- Green bumper ring round the neck of a robot's shoulder. It takes light knocks and marks the joint.
- The neck is a painted aluminium casting, 222 across and 52 long. At its upper end the shoulder widens to 232.
- At its lower end, across a seam of 1 mm, the fixed foot begins, also 222 across. The ring turns with the shoulder and may not bridge the seam.
- It can be slipped on from below before the foot is fitted.
- It must not stand out past the shoulder.
- No screws may enter the neck, which holds the drive.
- 12 a year, in a dusty hall.

Since the neck is still free when the ring goes on, the ring can be closed and needs no joint. Its bore is 223, which leaves 0.5 mm all round for glue, so the casting stays undrilled.

It covers the full 52 mm of neck and stops at the seam. Outside, it tapers from 230 at the shoulder to 226 at the foot. The upper edge thus stays 1 mm inside the shoulder's surface, and the step down to the foot is small. The wall is 3.5 mm at the top and 1.5 at the bottom. All edges have a 0.5 chamfer, which also leads the bore onto the neck.

Twelve thin rings of this size don't justify a mould, and turning them would waste most of a thick blank. They are sintered from PA12 and painted green.

Sintering holds a size to about 0.3%, which is 0.67 mm either way on this bore. With a bore of 222.3, a ring could thus come out 0.37 mm smaller than the neck and not go on. The bore of 223 leaves 0.16 mm all round in the tightest ring and 0.83 in the loosest, for an elastic glue that fills the gap; shims centre the ring until it has set.

A raw casting of this size can vary by 1 mm or more, which the tightest ring couldn't take. The shoulder's designer is therefore asked to have the neck turned, to at most 222 over the paint.

CAD program (build123d, mm):

```python
"""Shoulder ring. A green bumper ring, bonded on a link's neck."""

import math
from dataclasses import dataclass
from build123d import *

def sin(angle):
    return math.sin(math.radians(angle))


def cos(angle):
    return math.cos(math.radians(angle))


def around(diameter, count, start=0.0):
    """Spots evenly spaced on a bolt circle."""
    return [(diameter / 2 * cos(start + 360 * k / count), diameter / 2 * sin(start + 360 * k / count)) for k in range(count)]


LEAD = 0.5  # lead-in chamfer
BOND = 1  # play on the diameter for glue; sintering can take 0.67 of it
MOUNT_Z = 930
SHOULDER_HEIGHT = 370
UPPER_ARM_LENGTH = 950
SWING, LIFT, LEAN = 10.5, 19, 17  # the arm from -y, the upper arm from level, the forearm from plumb
SEAM = 1  # gap between two links
UP, ALONG = Vector(0, 0, 1), Vector(1, 0, 0)
OUTWARD, SIDEWAYS = Vector(sin(SWING), -cos(SWING), 0), Vector(-cos(SWING), -sin(SWING), 0)
UPPER_WAY, FORE_WAY = OUTWARD * cos(LIFT) + UP * sin(LIFT), OUTWARD * sin(LEAN) - UP * cos(LEAN)
SHOULDER_AT = UP * (MOUNT_Z + SHOULDER_HEIGHT)
ELBOW_AT = SHOULDER_AT + UPPER_WAY * UPPER_ARM_LENGTH
BALL_WIDTH = 7
WAVE_HEIGHT = 2
SNAP_RING = (2.3, 1.5)
SNAP_LAND = 1.5
SLEEVE_WALL = 1
POLE_WIDTH = 1.5
ENCODER_CHIP = 0.9
ENCODER_GAP = 0.5
OUTPUT_RING = 3
SPACER_HEIGHT = 6
BOARD_THICK = 1.6
BRIDGE_LEGS = 8
GEAR_EFFICIENCY = 0.8
MOTOR_OVERLOAD = 2.2


@dataclass(eq=False)
class Drive:
    """One size of cartridge. Its z runs backward from the output face; widths across are diameters."""
    size: int  # of the strain wave set
    ratio: int
    average: int  # Nm that the gear bears without end
    peak: int  # and in starting and stopping
    watts: int
    motor_torque: float
    brake_torque: float
    outside: int  # output bearing and gear housing
    circle: int  # main bolt circle
    bolt: int
    count: int
    sensor: tuple  # across, thick
    window: tuple  # between the sensor's spokes: inner radius, a spoke's length and width, corner radius
    bearing: tuple  # bore, raceway, wide
    hub: tuple  # bolt circle, count
    gear: tuple  # across, long, circular spline's width, cup
    boss: tuple  # of the flexspline: across, bolt circle, screw
    sleeve: tuple  # outside, then its seal's outside and width
    shaft: tuple  # journal, bore, ball bearing's outside, encoder ring's bore
    shaft_seal: tuple  # outside, wide
    seal: tuple  # outside, wide
    flanges: tuple  # thickness: front flange, motor housing, seat in the casting, driven link
    motor: tuple  # housing, stator, rotor, stator's length
    brake: tuple  # across, wide, screw
    board: tuple  # across, hole, pole pairs of its encoder rings
    cord: float  # of the O-rings round the gear's grease
    lengths: dict  # of its screws and dowels
    grams: dict

    def __post_init__(self):
        self.rated = min(round(self.motor_torque * self.ratio * GEAR_EFFICIENCY), self.average)
        self.utmost = min(round(MOTOR_OVERLOAD * self.motor_torque * self.ratio * GEAR_EFFICIENCY), self.peak)
        self.cavity = max(self.gear[3], self.bearing[1]) + 2  # clears the cup and the inner ring
        self.pilot = self.cavity + 2 * self.cord + 1  # of the gear housing in the output bearing
        self.track = 2 * self.board[2] * POLE_WIDTH / math.pi  # the encoders' outer track
        self.encoder = round(self.track + 3)
        self.spokes = 2 * self.count  # one on each side of every link screw
        self.z_recess = self.bolt + 1
        self.z_bearing = self.sensor[1] + 1
        self.z_housing = self.z_bearing + self.bearing[2]
        self.z_hub = self.z_housing + 3
        self.z_flange = self.z_housing + 1 + self.gear[1]
        self.z_spline = self.z_flange - self.gear[2]
        self.z_shaft = self.z_spline - 4
        self.z_motor = self.z_flange + self.flanges[0]
        self.z_seat = self.z_motor + self.flanges[1]
        self.z_heads = self.z_seat - 1 - self.lengths["tie"]
        self.z_front_ball = self.z_flange + 2 + self.shaft_seal[1]
        self.z_boss = self.z_front_ball + BALL_WIDTH + SNAP_RING[1] + SNAP_LAND
        self.z_stator = self.z_front_ball + BALL_WIDTH + 1
        self.z_rear_ball = self.z_stator + self.motor[3] + 2
        self.z_lead = self.z_rear_ball - 4
        self.z_spring = self.z_rear_ball + BALL_WIDTH
        self.z_brake = self.z_spring + WAVE_HEIGHT + 2
        self.z_spacer = self.z_brake + self.brake[1]
        self.z_board = self.z_spacer + SPACER_HEIGHT
        self.z_bridge = self.z_board + BOARD_THICK
        self.z_sleeve_end = self.z_bridge + ENCODER_CHIP + ENCODER_GAP + OUTPUT_RING
        self.z_grommet = self.z_bridge + BRIDGE_LEGS
        self.spots = around(self.circle, self.count)
        self.tie_spots = self.spots[::self.count // 4]
        self.mount_spots = [spot for spot in self.spots if spot not in self.tie_spots]
        self.dowel_spot, *self.link_spots = around(self.circle, self.count, 180 + 180 / self.count)
        self.eye_spot = (SLEEVE_WALL + 1 - self.sleeve[0] / 2, 0)
        self.hub_spots = around(*self.hub, 180 / self.hub[1])
        self.boss_spots = around(self.boss[1], 8)
        self.brake_spots = around(self.brake[0] - 2 * self.brake[2] - 2, 4)
        self.board_spots = around(self.board[0] - 8, 4, 45)


LARGE = Drive(size=58, ratio=160, average=1570, peak=2390, watts=2000, motor_torque=9, brake_torque=10, outside=200, circle=175, bolt=8, count=16,
              sensor=(196, 18), window=(66, 10, 2.6, 3.5), bearing=(90, 146, 25), hub=(112, 12), gear=(195, 76, 25, 147), boss=(96, 66, 12),
              sleeve=(35, 42, 4), shaft=(50, 40, 65, 49), shaft_seal=(60, 5), seal=(215, 7), flanges=(8, 10, 20, 14),
              motor=(156, 146, 96, 40), brake=(120, 22, 4), board=(92, 43, 64), cord=1.5,
              lengths=dict(mount=130, tie=110, hub=25, boss=30, link=30, brake=25, dowel=16),
              grams=dict(inner=1900, outer=2500, flex=900, spline=2300, wave=1500, stator=2600, rotor=950, brake=1400, disc=250, ring=30, shim=6))
MEDIUM = Drive(size=40, ratio=160, average=586, peak=840, watts=1200, motor_torque=3.6, brake_torque=4.5, outside=150, circle=120, bolt=6, count=12,
               sensor=(142, 15), window=(45, 7, 2.1, 2.5), bearing=(60, 98, 20), hub=(76, 12), gear=(135, 53, 17, 98), boss=(66, 44, 8),
               sleeve=(28, 35, 4), shaft=(40, 31, 52, 39), shaft_seal=(47, 5), seal=(162, 7), flanges=(7, 10, 15, 12),
               motor=(108, 100, 66, 34), brake=(94, 22, 4), board=(92, 43, 64), cord=1.5,
               lengths=dict(mount=95, tie=80, hub=20, boss=20, link=25, brake=25, dowel=14),
               grams=dict(inner=680, outer=1400, flex=320, spline=830, wave=550, stator=1050, rotor=380, brake=800, disc=130, ring=40, shim=2.5))
BROAD = Drive(size=32, ratio=160, average=281, peak=484, watts=550, motor_torque=1.1, brake_torque=1.2, outside=130, circle=115, bolt=5, count=12,
              sensor=(128, 15), window=(43, 8, 1.1, 2.5), bearing=(60, 96, 20), hub=(76, 12), gear=(126, 44, 14, 81), boss=(66, 40, 6),
              sleeve=(16, 22, 3), shaft=(25, 18, 37, 20), shaft_seal=(32, 4), seal=(142, 7), flanges=(6, 8, 10, 10),
              motor=(84, 76, 48, 26), brake=(64, 16, 3), board=(64, 18, 32), cord=1.5,
              lengths=dict(mount=80, tie=70, hub=20, boss=16, link=20, brake=20, dowel=12),
              grams=dict(inner=650, outer=800, flex=170, spline=750, wave=290, stator=430, rotor=125, brake=270, disc=40, ring=14, shim=2.5))


@dataclass(eq=False)
class Joint:
    name: str
    drive: Drive
    face: Plane  # the output face; its normal points to the motor
    proud: int  # how far the cartridge stands out of its own link
    mouth: int  # bore of that link's mouth
    speed: int
    ways: dict  # the holes of its grommet, a quarter turn apart; the hose slides in those that are wider than it
    core: int = 0  # a hole in the grommet's middle, in which the air pipe turns

    def way(self, name):
        return around((self.drive.sleeve[0] + self.core) / 2 - SLEEVE_WALL, 4)[list(self.ways).index(name)]


J1 = Joint("J1", LARGE, Plane(UP * (MOUNT_Z + 62), ALONG, UP), 61, 206, 80, dict(power=7.8, bus=3.6, gauge=1.6, hose=3.9))
J2 = Joint("J2", LARGE, Plane(SHOULDER_AT + SIDEWAYS * 250, UPPER_WAY, -SIDEWAYS), 77, 214, 80, dict(J1.ways, power=4.8))
J3 = Joint("J3", MEDIUM, Plane(ELBOW_AT + SIDEWAYS * 205, UPPER_WAY, -SIDEWAYS), 87, 156, 120, J2.ways)
J4 = Joint("J4", BROAD, Plane(ELBOW_AT + FORE_WAY * 146, -SIDEWAYS, FORE_WAY), 52, 133, 180, dict(power=3.8, hose=4.6, gauge=1.6, bus=3.6))
SHOULDER_ROWS = (
    (173, 118, 173, -118, 118, 2), (154, 118, 123, -118, 118, 2), (141, 118, 70, -118, 118, 2.1),
    (133, 119, 15, -118, 118, 2.4), (128, 121, -40, -115, 117, 2.8), (125, 123, -85, -102, 117, 3),
    (122, 126, -110, -65, 116, 2.8), (120, 130, -116, -12, 116, 2.4), (118, 137, -116, 42, 116, 2.1),
    (116, 149, -116, 96, 116, 2), (116, 168, -116, 147, 116, 2), (116, 195, -116, 195, 116, 2))
ELBOW_ROWS = (
    (118, 88, 118, -88, 88, 2), (110, 88, 80, -88, 88, 2), (103, 89, 40, -88, 88, 2), (97, 91, 0, -87, 88, 2.1),
    (93, 94, -35, -82, 88, 2.2), (90, 97, -64, -63, 88, 2.2), (87, 100, -82, -35, 88, 2.2), (85, 105, -88, 3, 87, 2.1),
    (83, 113, -88, 48, 86, 2), (82, 125, -85, 95, 83, 2), (81, 142, -81, 142, 81, 2))


@dataclass(eq=False)
class Opening:
    """A slanted service opening: the knee it sits on, the way it faces, its distance from the knee's centre, and its screws on one side."""
    centre: tuple
    angle: int
    offset: int
    screws: tuple

    def __post_init__(self):
        self.face = Plane(self.centre, (-sin(self.angle), cos(self.angle), 0), (cos(self.angle), sin(self.angle), 0)).offset(self.offset)
        self.spots = [(u, side * w) for u, w in self.screws for side in (-1, 1)]


@dataclass(eq=False)
class Link:
    rows: tuple
    wall: int
    place: Location
    openings: tuple
    seats: tuple = ()  # joints whose cartridge it houses
    sockets: tuple = ()  # joints whose output it is bolted to
    neck: tuple = ()  # under the green ring: joint, radius, then the ring's radius at both ends
    bars: tuple = ()  # cast across the hollow; the harness is tied to them
    earthed: tuple = ()  # spots for an earth screw in its first socket's flange

    def at(self, joint):
        """A joint's output face in the link's own coordinates."""
        return Plane(self.place.inverse() * joint.face.location)


def laid(origin, x_way, y_way):
    return Plane(origin, x_way, x_way.cross(y_way)).location


KNEE = (0, 0, 0)
SHOULDER = Link(SHOULDER_ROWS, 8, laid(SHOULDER_AT, SIDEWAYS, -UP), (Opening(KNEE, 225, 0, ((95, 90), (-20, 107), (-120, 67))),),
                seats=(J2, J1), neck=(J1, 111, 115, 113))
ELBOW = Link(ELBOW_ROWS, 7, laid(ELBOW_AT, SIDEWAYS, FORE_WAY), (Opening(KNEE, 225, 8, ((45, 70), (-75, 54))),),
             seats=(J3,), sockets=(J4,), neck=(J4, 77, 81, 79), bars=((0, 60),))
RING_SEAM, RING_SEAM_ANGLE = (1, 0.5), -35  # across the elbow's ring: wide, deep


def chamfered(outline):
    """The corners of an outline; a third number at a corner is its chamfer."""
    points = []
    for k, (r, z, *size) in enumerate(outline):
        neighbours = [Vector(outline[i % len(outline)][:2]) - Vector(r, z) for i in (k - 1, k + 1)]
        points += [(r + way.X / way.length * size[0], z + way.Y / way.length * size[0]) for way in neighbours] if size else [(r, z)]
    return points


def half_section(outline, face=Plane.XY):
    """The sketch of a round piece: (radius, z) about a face's normal."""
    with BuildSketch(Plane(face.origin, face.x_dir, -face.y_dir)) as sketch:
        Polygon(*chamfered(outline), align=None)
    return sketch.sketch


def turn(outline, face=Plane.XY, mode=Mode.ADD):
    revolve(half_section(outline, face), Axis(face.origin, face.z_dir), mode=mode)


def pad(face, size, height, corner=0, spots=((0, 0),), mode=Mode.ADD):
    """Extrudes rectangles of a size, or circles of a diameter, from a face."""
    with BuildSketch(face) as sketch, Locations(*spots):
        if not isinstance(size, tuple):
            Circle(size / 2)
        elif corner:
            RectangleRounded(*size, corner)
        else:
            Rectangle(*size)
    extrude(sketch.sketch, height, mode=mode)


def pocket(face, size, depth, corner=0, spots=((0, 0),)):
    pad(face, size, -depth, corner, spots, Mode.SUBTRACT)


def neck_end(link):
    """The end face of a link's neck; its normal points into the link."""
    joint = link.neck[0]
    return link.at(joint).offset(joint.proud) if joint in link.seats else -link.at(joint).offset(joint.proud - SEAM)


def neck_length(link):
    return neck_end(link).origin.Y - link.rows[-1][1]


link = SHOULDER

_, neck, first, last = link.neck
bore, length = neck + BOND / 2, neck_length(link)
with BuildPart() as band:
    turn([(bore, 0, LEAD), (last, 0, LEAD), (first, length, LEAD), (bore, length, LEAD)])
    if link is ELBOW:
        flank = Plane(((first + last) / 2, 0, length / 2), (0, 1, 0), (length, 0, last - first))
        pocket(Plane(Rot(0, 0, RING_SEAM_ANGLE) * flank.offset(1).location), (RING_SEAM[0], 2 * length), 1 + RING_SEAM[1])

result = band.part
```
